This lid closes the cell bay under a toy robot for children of eight and up. Measure from the centre of the base, heights from its underside.
- Opening 85.3 x 66.3 mm, corner radius 2.5, in a housing 88.5 x 69.5 outside. From 30 behind the centre the housing's edge is 1.7 short.
- Front wall, 1.6 thick, with a slot 14.6 wide from height 1.8 to 5.7.
- Six AA cells, up to 14.5 in diameter, lie front to rear at 13.8 pitch, their axes at heights 9 and 14 in turn.
- An M2.5 thread stands 31.2 behind the centre, in a boss that ends at height 1.7. Its screw has 4 of thread at the tip and a retaining washer, 4.8 x 0.5, and must stay with the lid when undone (IEC 62115).
- Opens only with a tool; the cells can be seen while it is shut; flush underneath, but for the screw's head.
- 30,000 a year.

Seeing the cells calls for a clear plastic, and a child's prying for a tough one, so it is injection moulded in clear polycarbonate.

The plate is 1.7 thick, which fills the step at the rear flush. It can't be thicker: the largest low cell ends at 9 − 7.25 = 1.75. The undone screw's thread stops at the washer and stands 4 out of the inside, where the boss would catch it in a flat slide. So the lid goes in set back with its rear hanging more than 4 low, slides 1.7 forward and swings up at the rear. A tongue 14.2 wide then reaches 1.3 into the front slot, so a single screw at the rear is enough.

The screw's hole is 2.7, with a recess 5.1 x 0.5 on the inside, where the washer lies out of the way. Two ribs across the lid, 13 either side of the centre and 1.3 thick, are hollowed to a radius of 7.35 under each cell. They stop the cells from rolling.

The model, in FreeCAD:

```python
"""Battery lid. Slides forward until its tongue lies in the slot. Z = 0 lies 12 above the base's underside; +Y is the rear."""

import math
import FreeCAD as App
import Part
from FreeCAD import Vector

DRAFT = 0.5  # degrees, on the ribs; the lid's plate, tongue, hole and recess go without
LEAN = math.tan(math.radians(DRAFT))
BOTH = (1, -1)
PLAY = 0.1  # the play of what only locates
WALL = 2
BASE_X, BASE_Y, BASE_CORNER = 44.5, 35, 4.5
BASE_LOW = -12
SLOT_W = 14.6
CELL_PITCH = 13.8
CELL_STAGGER = 5
CELL_Z = -3
CELLS = [((i - 2.5) * CELL_PITCH, CELL_Z + CELL_STAGGER * (i % 2)) for i in range(6)]
CELL_ROOM, CRADLE_Y, CRADLE_T = 7.35, 13, 1.3  # radius of a bed for the largest cell; ribs that bed the cells
ROOF = CELL_Z + CELL_STAGGER + CELL_ROOM - 0.05
LID_T = 1.7
LID_STEP_Y = 30
LID_SCREW_Y = 31.2
LID_SCREW_CLEAR = 2.7
RETAINER_D = 4.8
RETAINER_T = 0.5


def brick(x0, x1, y0, y1, z0, z1):
    return Part.makeBox(x1 - x0, y1 - y0, z1 - z0, Vector(x0, y0, z0))


def rib(x, y, w, length, z0, z1):
    """A drafted block of w by length at z0."""
    high = z1 - z0
    inset = LEAN * high
    a, b = w / 2, length / 2
    # A wedge narrows along its Y, which is then turned up to Z
    block = Part.makeWedge(-a, 0, -b, inset - b, inset - a, a, high, b, b - inset, a - inset)
    block.Placement = App.Placement(Vector(x, y, z0), App.Rotation(Vector(1, 0, 0), 90))
    return block


def plate(x, y, corner):
    """A plate of the lid's thickness, 2x by 2y, with rounded corners."""
    block = brick(-x, x, -y, y, BASE_LOW, LID_TOP)
    upright = [e for e in block.Edges if e.BoundBox.ZLength > LID_T / 2]
    return block.makeFillet(corner, upright)


LID_TOP = BASE_LOW + LID_T


def cradles(root, tip):
    """Two ribs across the cells, from the height of their root to that of their tips."""
    ribs = Part.makeCompound(
        [rib(0, s * CRADLE_Y, len(CELLS) * CELL_PITCH - 3, CRADLE_T, root, tip) for s in BOTH]
    )
    for x, z in CELLS:
        ribs = ribs.cut(Part.makeCylinder(CELL_ROOM, 2 * BASE_Y, Vector(x, -BASE_Y, z), Vector(0, 1, 0)))
    return ribs


spread = LEAN * (ROOF - LID_TOP)
x, y = BASE_X - WALL + spread - 0.2, BASE_Y - WALL + spread - 0.2

lid = plate(BASE_X - 0.25, BASE_Y - 0.25, BASE_CORNER - 0.25)
lid = lid.cut(brick(-BASE_X, BASE_X, -BASE_Y, LID_STEP_Y + PLAY, BASE_LOW - 1, LID_TOP + 1))
lid = lid.fuse(plate(x, y, BASE_CORNER - WALL)).removeSplitter()
lid = lid.cut(Part.makeCylinder(LID_SCREW_CLEAR / 2, LID_T + 2, Vector(0, LID_SCREW_Y, BASE_LOW - 1)))
lid = lid.cut(
    Part.makeCylinder((RETAINER_D + 3 * PLAY) / 2, RETAINER_T + 1, Vector(0, LID_SCREW_Y, LID_TOP - RETAINER_T))
)

w, high = SLOT_W / 2 - 0.2, LID_TOP + 2 * PLAY + LID_T
lid = lid.fuse(brick(-w, w, -y, CRADLE_T - y, LID_TOP - 0.5, high))
lid = lid.fuse(brick(-w, w, 0.5 - BASE_Y, -y, LID_TOP + 2 * PLAY, high))
lid = lid.fuse(cradles(LID_TOP - 0.5, CELL_Z - 0.5))

result = lid.removeSplitter()
Part.show(result)
```
